Four of these carry a plate with a spring-loaded hose guide above a robot's forearm. Each stands on a spot face of 34 mm diameter with an M10 thread in its middle, and the plate's underside is 90 mm higher, with an 11 mm hole above each thread; the plate and what it bears weigh about 10 kg, and the hose pulls along the arm with up to 240 N, some 160 mm above the spot faces. The arm starts and stops hard all day, the plate must come off from above, and 1,600 are needed a year.

The simplest post is a spacer with one long screw through plate and post into the arm, so the plate lifts off once four screws are out. The post then needs no thread of its own.

It is a plain sleeve, 30 mm outside, 11 mm inside and 90 mm long. The outside leaves 2 mm all round in the spot face. Drawn to 35 kN, the screw presses the 612 mm² section with 57 MPa, which 6061 bears with ease. Four such joints resist about 4 x 35 x 0.15 = 21 kN of sliding, far above the hose's pull and the plate's inertia, so the posts need no pins.

Aluminium spares the arm weight. Turning gives two square ends at one length, which keeps the plate flat.

The model, in CadQuery:

```python
"""Dress post."""

import cadquery as cq

LEAD_IN = 0.5  # chamfer of turned edges and bored mouths
DRESS_BOSS_Z = 172
DRESS_Z = 262
CLEARANCE = {3: 3.4, 4: 4.5, 5: 5.5, 6: 6.6, 8: 9, 10: 11, 12: 13.5, 16: 17.5, 24: 26}

POST_L = DRESS_Z - DRESS_BOSS_Z


def make_dress_post():
    return (
        cq.Workplane("XY")
        .circle(30 / 2)
        .circle(CLEARANCE[10] / 2)
        .extrude(POST_L)
        .faces("|Z")
        .edges()
        .chamfer(LEAD_IN)
    )


result = make_dress_post()
```
